This is the fixed core of a drone's outrunner motor, which is mounted upright above an arm or upside down below it. Heights are from the mounting face.

- Deck: 90 mm along the arm and 76 mm across it, with four M6 threads on a 48 mm square, round a recess 46 mm in diameter and 2.5 mm deep.
- Bearings: two 17 × 40 × 12 mm, at 10 to 22 mm and 50 to 62 mm.
- Stator: 50 mm bore, 24 to 58 mm high, bonded, with a 3 mm keyway along its bore and four 11 mm windows over the deck's threads, through which the motor is screwed down.
- Turning magnet ring: 140 mm outside, 133 mm bore, from 13 mm upward.
- A cover with a 121.2 mm opening surrounds the foot up to about 4 mm.
- Three 6.5 mm motor leads pass down, 49 mm from the axis. The windings need cooling air.
- Torque 35 N m at peak; thrust 500 N, away from the deck or toward it.
- Spray and dust. 480 a year.

Thrust comes from either direction, so one bearing has to take both. The lower one sits between a 35 mm land and a circlip groove. The upper seat is 40.02 mm, a loose fit, with 1.5 mm below the bearing for a wave spring. Heat can then lengthen the shaft without loading the bearings.

Nearly every surface is round about one axis, so the base is turned from 6061, which also carries heat from the stator to the deck. A 46 mm pilot centres it there, and four 6.6 mm holes take the screws.

The neck is just under 50 mm outside and leaves 5 mm of wall round the upper bearing. A step at 24 mm seats the stator, and a 3 mm pin hole at 28 mm sets its angle. Twelve 18 mm holes on a 49 mm radius pierce the flange: one for the leads, beside the deck, and eleven for air. The deck lies under part of ten of these, which leaves about 1800 of their 2800 mm² open. They clear the heads of the mounting screws.

The model, in OpenSCAD:

```openscad
// Motor base.

$fn = 192;

SIDES = [1, -1];
CLEAR_M6 = 6.6;  // ISO 273 clearance hole
LEAD_IN = 0.5;
PRESS = 0.02;  // a dowel's seat is reamed so much under its size
MOTOR_D = 140;
MOTOR_SPIGOT_D = 120;
MOTOR_SPIGOT_H = 5;
MOTOR_FLANGE_H = 10;
MOTOR_SCREW = 24;
BEARING_OD = 40;
BEARING_W = 12;
BEARING_ZS = [10, 50];
BEARING_LAND_D = 35;
CLIP_GROOVE_D = 42.5;
CLIP_GROOVE_W = 1.85;
BEARING_FLOAT = 1.5;
MOTOR_PILOT_D = 46;
MOTOR_PILOT_H = 2;
MOTOR_RIM_H = 7;
MOTOR_VENTS = 12;
STATOR_BORE = 50;
STATOR_Z = 24;
LEAD_HOLE_R = 49;
LEAD_HOLE_D = 18;
KEY_D = 3;
KEY_SUNK = 4;
KEY_Z = STATOR_Z + 4;
SEAT_D = BEARING_OD - 0.015;
FLOAT_SEAT_D = BEARING_OD + 0.02;
MOTOR_SCREWS = [for (a = SIDES, b = SIDES) [a * MOTOR_SCREW, b * MOTOR_SCREW]];
eps = 1;

first = BEARING_ZS[0];
second = BEARING_ZS[1];
c = LEAD_IN;
low = first + BEARING_W;
high = second - BEARING_FLOAT;
top = second + BEARING_W;
groove = first - CLIP_GROOVE_W;
seat = SEAT_D / 2;
loose = FLOAT_SEAT_D / 2;
land = BEARING_LAND_D / 2;
neck = STATOR_BORE / 2 - 0.03;
pilot = MOTOR_PILOT_D / 2 - 0.03;
rim = MOTOR_D / 2 - 1;

// Radius and height, to be revolved about Z.
outside = [
    [pilot - c, -MOTOR_PILOT_H],
    [pilot, c - MOTOR_PILOT_H],
    [pilot, 0],
    [MOTOR_SPIGOT_D / 2 - c, 0],
    [MOTOR_SPIGOT_D / 2, c],
    [MOTOR_SPIGOT_D / 2, MOTOR_SPIGOT_H],
    [rim, MOTOR_SPIGOT_H],
    [rim, MOTOR_RIM_H],
    [LEAD_HOLE_R - LEAD_HOLE_D / 2, MOTOR_FLANGE_H],
    [neck + 3, MOTOR_FLANGE_H],
    [neck + 3, STATOR_Z],
    [neck, STATOR_Z],
    [neck, top - c],
    [neck - c, top]
];
inside = [
    [loose + c, top],
    [loose, top - c],
    [loose, high],
    [land, high],
    [land, low],
    [seat, low],
    [seat, first],
    [CLIP_GROOVE_D / 2, first],
    [CLIP_GROOVE_D / 2, groove],
    [seat, groove],
    [seat, c - MOTOR_PILOT_H],
    [seat + c, -MOTOR_PILOT_H]
];

module through_hole(d) {
    translate([0, 0, -MOTOR_PILOT_H - eps])
        cylinder(d = d, h = MOTOR_PILOT_H + MOTOR_FLANGE_H + 2 * eps);
}

module base() {
    difference() {
        rotate_extrude()
            polygon(concat(outside, inside));

        for (p = MOTOR_SCREWS)
            translate(p)
                through_hole(CLEAR_M6);

        // one takes the leads, the others cooling air
        for (i = [0 : MOTOR_VENTS - 1])
            rotate([0, 0, i * 360 / MOTOR_VENTS])
                translate([LEAD_HOLE_R, 0, 0])
                    through_hole(LEAD_HOLE_D);

        translate([STATOR_BORE / 2 - KEY_SUNK - LEAD_IN, 0, KEY_Z])
            rotate([0, 90, 0])
                cylinder(d = KEY_D - PRESS, h = KEY_SUNK + LEAD_IN + eps);
    }
}

base();
```
